We need the moving catch that locks a small switch case onto a hat rail. Measure from the rail's centre line (Y up) and front face (Z forward).

The rail's upper edge lies between Y 17.05 and 17.65, its lip is 1 mm thick, and the catch must snap over it as the case swings home. At rest the catch should stand at Y 16.8. It runs in two facing grooves of the base, Y 17.65 to 26.65, Z 0 to -2.2 at the upper end and -0.12 to -2.08 at the lower, with floors 13.2 mm apart at the upper end and 12.96 mm at the lower, in walls that stand 9.5 mm apart, under a deck at Z 2.2. A spring, 4.3 mm in diameter and centred on Z 0, pushes it down from Y 19.3 with about 5 N. The spring's housing reaches back to Z -2.1 and stops the catch after 2.4 mm.

A 4 mm screwdriver blade, coming from the front at the case's top edge, Y 33.5, draws it back. It passes a gap in the base, 4.4 mm wide, that slopes inward from Y 33.5 at Z 4 to Y 32.7 at Z 2.2. In service the rail can push the catch backward with 60 N. 0 to 60 C; 50,000 a year.

It slides, snaps and is pried, so I mould it in acetal.

The nose reaches 1.1 mm behind the lip with a 1.15 mm slot. Its ramp, about 42 degrees, starts at Y 17.9, behind even the widest rail's edge, so the rail pushes the catch back by itself. Clearing that rail takes 1.95 mm of the 2.4. At its root the nose is 1.5 mm thick and 9 mm wide: 60 N at half its reach gives about 10 MPa.

Two wings, 1.1 mm wide and 1.8 mm thick, run in the grooves. Their barbs snap out past the grooves' upper end and set the rest position. Bending in by 0.72 mm, at the grooves' narrow lower end, over 7.3 mm strains them 2.2%, which acetal allows.

The tab passes behind the spring's housing and ends at Y 33.5, flush with the case. Its eye is 4.4 x 2.4 mm for the blade.

The part in OpenSCAD (millimetres):

```openscad
// Rail catch. It slides behind the closed deck; two barbed wings snap in past the track's end
// The origin is the shoulder that meets the rail's edge, at Y 16.8, Z 0 at rest; +y points down here, z forward.

$fn = 96;

HEIGHT = 67;
CORNER = 2;
ROOT = 0.5;
WALL = 1.8;
RIB = 1.1;
DRAFT = 0.75;
PLAY = 0.2;
SEAM_Z = 4;
DECK_Z = SEAM_Z - WALL;
BARB = 0.7;
RAIL_W = 35.3;
FOOT_H = 3.9;
TRACK_X = 6.5;
TRACK_L = 9;
CATCH_Y = 16.8;
CATCH_W = 9;
CATCH_HEAD = 2.5;
CATCH_REACH = 1.1;
CATCH_SLOT = 1.15;
CATCH_LAND = 0.3;
CATCH_RAMP = 2.2;
// tab to the case's top edge, away from the wires, with an eye for a 4 mm screwdriver
TAB_T = 1.6;
EYE_W = 4.4;
EYE_L = 2.4;
TAB_Z = TAB_T - FOOT_H;
FIT = 0.1;
eps = 0.01;

wing_x = TRACK_X - FIT;
barb_y = CATCH_Y - RAIL_W / 2 - TRACK_L;
tab_l = HEIGHT / 2 - CATCH_Y;

module wing() {
    polygon(concat(
        [[0, 0], [0, -CATCH_HEAD]],
        [for (a = [90:-5:0])
            [wing_x - RIB - ROOT + ROOT * cos(a), -CATCH_HEAD - ROOT + ROOT * sin(a)]],
        [[wing_x - RIB, barb_y - CATCH_RAMP],
         [wing_x - 2 * PLAY, barb_y - CATCH_RAMP],
         [TRACK_X + BARB, barb_y - CATCH_LAND],
         [TRACK_X + BARB, barb_y],
         [wing_x, barb_y],
         [wing_x, 0]]
    ));
}

module wings() {
    translate([0, 0, -PLAY - WALL])
        linear_extrude(WALL) {
            wing();
            mirror([1, 0]) wing();
        }
}

module head() {
    h = DECK_Z - FIT - TAB_Z;
    inset = 2 * h * tan(DRAFT);
    translate([0, -CATCH_HEAD / 2, TAB_Z])
        linear_extrude(h, scale = [1 - inset / CATCH_W, 1 - inset / CATCH_HEAD])
            square([CATCH_W, CATCH_HEAD], center = true);
}

module tab() {
    translate([0, 0, -FOOT_H])
        linear_extrude(TAB_T)
            difference() {
                hull() {
                    translate([-CATCH_W / 2, -CATCH_HEAD])
                        square([CATCH_W, CATCH_HEAD]);
                    for (side = [-1, 1])
                        translate([side * (CATCH_W / 2 - CORNER), CORNER - tab_l])
                            circle(CORNER);
                }
                translate([0, WALL - tab_l + EYE_L / 2])
                    offset(r = ROOT)
                        square([EYE_W - 2 * ROOT, EYE_L - 2 * ROOT], center = true);
            }
}

module nose() {
    translate([-CATCH_W / 2, -CATCH_RAMP, -FOOT_H])
        cube([CATCH_W, CATCH_RAMP + CATCH_REACH, FOOT_H - CATCH_SLOT]);
}

module lead_in() {
    rotate([90, 0, 90])
        linear_extrude(2 * CATCH_W, center = true)
            translate([CATCH_REACH, 0])
                polygon([
                    [-CATCH_RAMP, -FOOT_H],
                    [-CATCH_RAMP, -FOOT_H - eps],
                    [eps, -FOOT_H - eps],
                    [eps, -CATCH_SLOT - CATCH_LAND],
                    [0, -CATCH_SLOT - CATCH_LAND]
                ]);
}

difference() {
    union() {
        wings();
        head();
        tab();
        nose();
    }
    lead_in();
}
```
